- Small gear on the motor shaft of a toy car, driving a larger gear on the axle. Distances are from the motor's front face, outward.
- Shaft: 2 mm, ends at 10 mm; fine ridges over its last 6 mm measure 2.05 mm across. Round its foot is a boss, 6.2 mm wide and 1.6 high.
- Mating gear: 38 teeth, module 1, 20°, shift -0.4, face from 11.0 to 14.5 mm. Centres are 28.2 mm apart, including 0.2 of play.
- A wheel turns beyond 16.2 mm and can drift inward by 0.5.
- The wooden deck lies 11.1 mm below the shaft, out to 7.5 mm.
- 2.5 mN m at stall, 4,200 rpm running, no grease.
- Pushed on by hand, and it must end up in the right place without measuring.
- 10,000 a year.

The gear begins beyond the shaft's end, so the pinion has to reach out past its own support. I make it 12.85 mm long in moulded acetal, from 1.35 to 14.2 mm, which leaves 2 mm to the wheel.

The centres call for 18 teeth. With a shift of +0.4 the tips are 20.8 mm across. The working ring is 6.35 mm wide and overlaps the gear by 3.2 mm. A second ring of 13 teeth on the motor side meshes with nothing.

The bore is blind, 1.99 mm wide and 6 deep. The shaft bottoms in it, so the pinion finds its own place, and the ridges bite 0.06 mm. A slim hub of 4.6 mm carries the bore inside a pocket 8.6 mm wide; the pocket also clears the motor's boss. A 9 mm recess in the outer face leaves a 2 mm web between the two, but this thins only the middle: under the roots of the working teeth the ring is still 3.65 to 4 mm thick, and may sink or hold voids there. A recess 12.5 mm wide and equally deep would leave 1.9 mm behind the teeth that mesh, but still 3.35 mm between its floor and the inner end of the working ring. So I would widen it and also make the working ring 5 mm wide, with the 13 teeth lengthened to meet it, before the mould is cut. That leaves 2 mm there, and the gear reaches only 3.7 mm in, even when it drifts with the wheel. Teeth and bore share one half of the mould, to run true.

The model, in build123d:

```python
"""Pinion. Two rings of teeth in one piece. The outer face is z = 0, and z points to the motor."""

from math import acos, cos, degrees, pi, radians, sin, tan
from build123d import *

LEAD_IN = 0.4  # chamfer at the mouth of a bore
INSIDE_R = 0.5
DRAFT = 1.5
MODULE, PRESSURE_ANGLE, ROOT_R = 1, 20, 0.3
SHIFT = 0.4
TOOTH_THINNING = 0.08
PINION_TEETH = 18
STEP_TEETH = 13
PINION_X, PINION_W, STEP_W = -25.7, 6.35, 6.5  # outer face, from the car's middle and 2 clear of the wheel, and the widths of both rings of teeth
RECESS_D, RECESS_DEPTH = 9, 3
STEP_TAPER = 0.98  # the idle ring narrows toward the motor, for draft
PINION_BORE_D, PINION_BORE_L, PINION_HUB_D, PINION_CORE_D, PINION_WEB = 1.99, 6, 4.6, 8.6, 2  # a blind bore, which the shaft bottoms in
SHAFT_OUT = 10
MOTOR_X = -11.5  # the motor's front face, also from the car's middle
SHAFT_END_Z = MOTOR_X - SHAFT_OUT - PINION_X  # from the pinion's outer face


def polar(radius, angle):
    return radius * cos(radians(angle)), radius * sin(radians(angle))


def gear_outline(teeth, shift):
    """Involute teeth, the first one on +x."""
    pitch_r = MODULE * teeth / 2
    base_r, tip_r, root_r = pitch_r * cos(radians(PRESSURE_ANGLE)), pitch_r + (1 + shift) * MODULE, pitch_r - (1.25 - shift) * MODULE
    thickness = MODULE * (pi / 2 + 2 * shift * tan(radians(PRESSURE_ANGLE))) - TOOTH_THINNING

    def involute(r):
        return tan(acos(base_r / r)) - acos(base_r / r)

    def half_angle(r):
        return degrees(thickness / (2 * pitch_r) + involute(pitch_r) - involute(r))

    start_r = max(base_r, root_r + 1.5 * ROOT_R)
    radii = [start_r + (tip_r - start_r) * (k / 4) ** 1.5 for k in range(5)]
    with BuildSketch() as tooth:
        with BuildLine():
            flank = Spline([polar(r, half_angle(r)) for r in radii])
            Polyline(flank @ 0, polar(root_r - MODULE, half_angle(start_r)), (root_r - MODULE, 0))
            mirror(about=Plane.XZ)
            RadiusArc(flank @ 1, polar(tip_r, -half_angle(tip_r)), tip_r)
        make_face()
    with BuildSketch() as outline:
        Circle(root_r)
        with PolarLocations(0, teeth):
            add(tooth.sketch)
        fillet([v for v in outline.vertices() if abs(Vector(v).length - root_r) < 0.01], ROOT_R)
    return outline.sketch


def circles_at(builder, z):
    """The full circles among a part's edges at one height."""
    return builder.edges().filter_by(lambda e: e.is_closed and abs(e.center().Z - z) < 0.01)


working, step = gear_outline(PINION_TEETH, SHIFT), gear_outline(STEP_TEETH, SHIFT)
step_end = scale(step, STEP_TAPER)
length, hub_end = PINION_W + STEP_W, SHAFT_END_Z + PINION_BORE_L
with BuildPart() as pinion:
    extrude(working, PINION_W, dir=(0, 0, 1))
    loft([step.moved(Pos(Z=PINION_W)), step_end.moved(Pos(Z=length))], ruled=True)
    with BuildSketch():
        Circle(RECESS_D / 2)
    extrude(amount=RECESS_DEPTH, taper=DRAFT, mode=Mode.SUBTRACT)
    with BuildSketch(Plane.XY.offset(length)):
        Circle(PINION_CORE_D / 2)
    extrude(amount=RECESS_DEPTH + PINION_WEB - length, taper=DRAFT, mode=Mode.SUBTRACT)
    with BuildSketch(Plane.XY.offset(RECESS_DEPTH + PINION_WEB)):
        Circle(PINION_HUB_D / 2)
    extrude(amount=hub_end - RECESS_DEPTH - PINION_WEB, taper=DRAFT)
    fillet(circles_at(pinion, RECESS_DEPTH) + circles_at(pinion, RECESS_DEPTH + PINION_WEB), INSIDE_R)
    with Locations((0, 0, hub_end)):
        CounterSinkHole(PINION_BORE_D / 2, PINION_BORE_D / 2 + LEAD_IN, PINION_BORE_L, counter_sink_angle=90)

result = pinion.part
```
